On a drone's anticlockwise rotors, this part joins the propeller to the motor's rotating bell. The bell's flat top has three M2 threads on a 14 mm circle, and its 4 mm shaft stands 2 mm proud in the middle. The propeller's hub is 12 mm thick with an 8 mm bore; over it go a 2 mm washer and an M6 x 1 nut with 9.5 mm of thread, which the propeller's drag must tighten. It turns at up to 7,500 rpm with 30 N of thrust and 0.7 N m of torque, so it must run true. We use 120 a year.

Running true at 7,500 rpm makes this a turned part, with its diameters on one axis. A 4.05 mm pilot bore, 2.5 deep, centres it on the shaft, and a 7.9 mm seat centres the propeller.

The 19 mm flange is 4 mm thick. Its three M2 heads sink into 2.2 mm counterbores, so the propeller sits flat on the face. The seat is 8 mm long and ends inside the 12 mm hub, so the nut clamps the hub and not the seat. A right-hand thread suits an anticlockwise rotor. It begins below the hub's top, so the nut never runs out of thread, and about 8 mm engages.

Clamping carries the torque. With friction of 0.2 at a mean radius of 6.75 mm, 0.7 N m needs about 520 N. The weakest section is the 4.7 mm thread relief, 17 mm², where that makes 30 MPa. Nuts get tightened far harder than that by hand, so I use 7075-T6.

The part in build123d (millimetres):

```python
"""Prop adapter."""

import math
from build123d import *

edge_break = 0.3
motor_shaft_d = 4
adapter_d, adapter_t, adapter_l = 19, 4, 26
adapter_seat_d, adapter_seat_top = 7.9, 12  # for the propeller's 8 mm bore
adapter_pcd, adapter_pilot_h = 14, 2.5
m2_clear = 2.2
m2_cbore_d = 4
m2_cbore_h = 2.2
stud_d, stud_relief_d, stud_relief_w = 6, 4.7, 2
LOW = (Align.CENTER, Align.CENTER, Align.MIN)
HIGH = (Align.CENTER, Align.CENTER, Align.MAX)


def polar(r, angle, side=0):
    """The point r along the ray at this angle, and side to the left of it."""
    c, s = math.cos(math.radians(angle)), math.sin(math.radians(angle))
    return r * c - side * s, r * s + side * c


def half_section(points):
    """A turned piece's half section from (radius, height) points."""
    with BuildSketch(Plane.XZ) as section:
        Polygon(*points, align=None)
    return section.sketch


adapter_holes = [polar(adapter_pcd / 2, a) for a in (0, 120, 240)]
adapter_profile = [(adapter_d / 2 - edge_break, 0), (adapter_d / 2, edge_break), (adapter_d / 2, adapter_t), (adapter_seat_d / 2, adapter_t),
                   (adapter_seat_d / 2, adapter_seat_top - 0.5), (adapter_seat_d / 2 - 0.5, adapter_seat_top), (stud_relief_d / 2, adapter_seat_top),
                   (stud_relief_d / 2, adapter_seat_top + stud_relief_w), (stud_d / 2, adapter_seat_top + stud_relief_w),
                   (stud_d / 2, adapter_l - 0.7), (stud_d / 2 - 0.7, adapter_l)]
adapter_pilot_d = motor_shaft_d + 0.05

with BuildPart() as adapter:
    revolve(half_section([(0, 0), *adapter_profile, (0, adapter_l)]), Axis.Z)
    Cylinder(adapter_pilot_d / 2, adapter_pilot_h, align=LOW, mode=Mode.SUBTRACT)
    with Locations(*[(x, y, adapter_t) for x, y in adapter_holes]):
        Cylinder(m2_cbore_d / 2, m2_cbore_h, align=HIGH, mode=Mode.SUBTRACT)
        Cylinder(m2_clear / 2, adapter_t, align=HIGH, mode=Mode.SUBTRACT)

result = adapter.part
```
